This body carries a robot joint's whole output, 70 Nm of torque with up to 70 Nm of tilt, and must strain four 4 × 5.5 mm shear gauges evenly. Heights run from its seat on the output flange: a 29 mm face under a 0.1 mm diamond friction shim, with a 15 mm spigot 1.7 mm high, ten M3 screws on 20.5 mm from 0°, and 2.5 mm dowels 3 mm high at radius 12.25 mm, 54° and 234°; a fixed neck 55 mm across ends level with this seat. The next link, within 11 mm, pilots on 61 mm and takes twelve M3 screws on 52 mm from 15°, and on 55 mm eleven M2 screws and a 3 mm dowel (at 90°) in 30° steps; inside go a ring board, 30 to 44.8 mm and 0.8 mm thick, its 1.4 mm flat lead to the middle, a 0.8 mm cover below the link's face and an 8 mm cable bundle, for 1,500 joints a year.

Torque has to pass through a few short, equal beams, so four spokes join a 29 mm hub to the rim. Each is 12 mm wide and 5.5 mm thick. At 70 Nm a spoke takes 70 / (4 × 0.0186) = 940 N, or 14 MPa of mean shear. Tilt bends the spokes much harder, about 230 MPa at the roots by estimate and still to be tested. That calls for 7075-T6 and 2.6 mm root radii.

The body is turned from bar, and room, windows and holes are milled. The rim's underside lies 0.5 mm above the seat, so it clears the fixed neck. The link's M3 threads are blind: they go 6 mm deep into the 9 mm rim, twice the screw's diameter, and their drilled holes leave a 1 mm floor above that neck. If they ran right through, a screw that reached beyond 9.5 mm would rub on the neck, upset the torque reading or lock the joint. The link's screws must reach no more than 6 mm into them, as a longer one jams at the thread's end before it clamps. Friction carries the torque into the hub: with the shim, ten screws of class 12.9 hold 10 × 3,600 N × 0.55 × 0.0113 m = 224 Nm, but on bare faces, at 0.15, only 61 Nm, so the shim must not be left out. The spigot centres the hub. One dowel clocks it in a radial slot 2.52 mm wide, and the other has a clear 2.8 mm hole, so their spacing can't bind.

Two lugs hold the board 0.7 mm above the spokes. A ledge 0.95 mm deep keeps the cover below the link's face, and a 1.5 mm slot lets the lead into the bore, which is 10.4 mm wide below the slot and 10 mm at the top.

The model, in build123d:

```python
"""Sensor body."""

from math import cos, hypot, radians, sin, tan
from build123d import *

EDGE = 0.2
LEAD_IN = 0.3
SLIP = 0.02
PRESS = 0.02
PITCH = {1.6: 0.35, 2: 0.4, 2.5: 0.45, 3: 0.5}
CLEAR = {1.6: 1.8, 2: 2.4, 2.5: 2.9, 3: 3.4}
DRILL_POINT = 140
QUARTERS = (0, 90, 180, 270)
BORE, LEAD_BORE = 10, 10.4  # the way for the arm's cables; it is wider where the sensor's flat lead lies on its wall
SENSOR_D = 61
SENSOR_H = 9.5
DOWEL_D = 3
HUB_SCREW_R, HUB_SCREWS = 10.25, [36 * k for k in range(10)]
OUTPUT_R, OUTPUT_HOLES = 26, [15 + 30 * k for k in range(12)]  # the next link's M3 screws
OUTPUT_THREAD = 6  # blind, so that no screw can reach the fixed neck under the rim
SMALL_R = 27.5
PIN_ANGLE = 90
PIN_DEPTH = 7.7
SMALL_THREAD = 4.5
SMALL_HOLES = [30 * k for k in range(12) if 30 * k != PIN_ANGLE]
SENSOR_HUB_D, SENSOR_BOSS, SENSOR_ROOM_D = 29, 0.5, 45.5
SPOKE_W, SPOKE_TOP, SPOKE_ROOT, SPOKE_FILLET, WINDOW_LEDGE = 12, 5.5, 2.6, 0.5, 0.6
LUGS, LUG_R, LUG_D, LUG_OUT, LUG_TOP = (135, 315), 20.5, 4.8, 0.7, 6.2  # the lug's middle lies further out than its screw
LEDGE_D = 47
LEDGE_DEPTH = 0.95
LEAD_ANGLE, LEAD_SLOT_W = 90, 1.5
HUB_DOWELS = (54, 234)
HUB_DOWEL_R = 12.25
HUB_DOWEL_D = 2.5
HUB_DOWEL_DEPTH = 4
HUB_DOWEL_CLEAR = 2.8
HUB_SLOT_W = HUB_DOWEL_D + SLIP
SPIGOT_D = 15
SPIGOT_H = 1.8
SENSOR_OUT = [(LEDGE_D, 0), (LEDGE_D, SENSOR_BOSS), (SENSOR_D, SENSOR_BOSS, LEAD_IN), (SENSOR_D, SENSOR_H, LEAD_IN)]
SENSOR_IN = [(SPIGOT_D, 0, LEAD_IN), (SPIGOT_D, SPIGOT_H + 0.4), (LEAD_BORE, SPIGOT_H + 0.4, EDGE), (LEAD_BORE, LUG_TOP + 2), (BORE, LUG_TOP + 2), (BORE, SENSOR_H, 0.5)]
UP, DOWN = (Align.CENTER, Align.CENTER, Align.MIN), (Align.CENTER, Align.CENTER, Align.MAX)


def polar(radius, angle, side=0):
    """The point so far out at that angle, and so far to its left."""
    a = radians(angle)
    return radius * cos(a) - side * sin(a), radius * sin(a) + side * cos(a)


def circle_of(radius, angles, z=0):
    return Locations(*[Location((*polar(radius, a), z), (0, 0, a)) for a in angles])


def half_section(outside, inside):
    """The face that a turned piece is revolved from."""
    corners = [*outside, *reversed(inside)]
    with BuildSketch(Plane.XZ) as section:
        Polygon(*[(c[0] / 2, c[1]) for c in corners], align=None)
        for d, z, *edge in corners:
            corner = section.vertices().sort_by_distance((d / 2, z, 0))[0]
            if len(edge) == 1:
                chamfer(corner, edge[0])
            elif edge:
                fillet(corner, edge[1])
    return section.sketch


def ring(bore, outside, z=0):
    with BuildSketch(Plane.XY.offset(z)) as face:
        Circle(outside / 2)
        Circle(bore / 2, mode=Mode.SUBTRACT)
    return face.sketch


def drill_depth(size, thread):
    """A blind tapped hole is drilled three pitches deeper than its thread."""
    return thread + 3 * PITCH[size]


def drilled(d, depth, way=-1):
    """Cuts a blind hole with the drill's point at each active location; way is its direction along z."""
    point, flip = d / 2 / tan(radians(DRILL_POINT / 2)), (0 if way > 0 else 180, 0, 0)
    Cylinder(d / 2, depth, rotation=flip, align=UP, mode=Mode.SUBTRACT)
    with Locations((0, 0, way * depth)):
        Cone(d / 2, 0, point, rotation=flip, align=UP, mode=Mode.SUBTRACT)


def tapped(size, thread, way=-1):
    """Cuts a blind tapped hole at each active location."""
    Cylinder(size / 2, thread, align=UP if way > 0 else DOWN, mode=Mode.SUBTRACT)
    drilled(size - PITCH[size], drill_depth(size, thread), way)


def sensor_room(windows, z=0):
    """The room between the sensor's hub and rim, less the board's lugs; or the four windows between its spokes."""
    ledge = WINDOW_LEDGE if windows else 0
    with BuildSketch(Plane.XY.offset(z)) as room:
        Circle(SENSOR_ROOM_D / 2 - ledge)
        Circle(SENSOR_HUB_D / 2 + ledge, mode=Mode.SUBTRACT)
        with circle_of(LUG_R + LUG_OUT, LUGS):
            Circle(LUG_D / 2 + ledge, mode=Mode.SUBTRACT)
        if windows:
            with circle_of(SENSOR_D / 4, QUARTERS):
                Rectangle(SENSOR_D / 2, SPOKE_W, mode=Mode.SUBTRACT)
        walls = (SENSOR_HUB_D / 2 + ledge, SENSOR_ROOM_D / 2 - ledge)
        corners = [v for v in room.vertices() if abs(v.Y) > 1 and any(abs(hypot(v.X, v.Y) - r) < 0.01 for r in walls)]
        fillet(corners, SPOKE_ROOT)
    return room.sketch


def dowel_slot():
    with BuildSketch() as slot:
        with circle_of(HUB_DOWEL_R, HUB_DOWELS[:1]):
            SlotOverall(HUB_DOWEL_CLEAR, HUB_SLOT_W)
    return slot.sketch


with BuildPart() as sensor:
    revolve(half_section(SENSOR_OUT, SENSOR_IN), Axis.Z)
    extrude(ring(SENSOR_HUB_D, LEDGE_D, SENSOR_H - LEDGE_DEPTH), LEDGE_DEPTH, mode=Mode.SUBTRACT)
    extrude(ring(SENSOR_HUB_D, SENSOR_ROOM_D, LUG_TOP), SENSOR_H, mode=Mode.SUBTRACT)
    extrude(sensor_room(False, SPOKE_TOP), SENSOR_H, mode=Mode.SUBTRACT)
    fillet(sensor.edges().filter_by_position(Axis.Z, SPOKE_TOP - 0.01, SPOKE_TOP + 0.01), SPOKE_FILLET)
    extrude(sensor_room(True), SENSOR_H, mode=Mode.SUBTRACT)
    with circle_of(HUB_SCREW_R, [LEAD_ANGLE], LUG_TOP):
        Box(SENSOR_HUB_D / 2, LEAD_SLOT_W, SENSOR_H, align=UP, mode=Mode.SUBTRACT)
    with circle_of(HUB_SCREW_R, HUB_SCREWS):
        Hole(CLEAR[3] / 2)
    with circle_of(OUTPUT_R, OUTPUT_HOLES, SENSOR_H):
        tapped(3, OUTPUT_THREAD)
    with circle_of(SMALL_R, SMALL_HOLES, SENSOR_H):
        tapped(2, SMALL_THREAD)
    with circle_of(SMALL_R, [PIN_ANGLE], SENSOR_H):
        drilled(DOWEL_D - PRESS, PIN_DEPTH)
    with circle_of(LUG_R, LUGS):
        Hole(1.6 / 2)
    extrude(dowel_slot(), HUB_DOWEL_DEPTH, mode=Mode.SUBTRACT)
    with circle_of(HUB_DOWEL_R, HUB_DOWELS[1:]):
        drilled(HUB_DOWEL_CLEAR, HUB_DOWEL_DEPTH, 1)

result = sensor.part
```
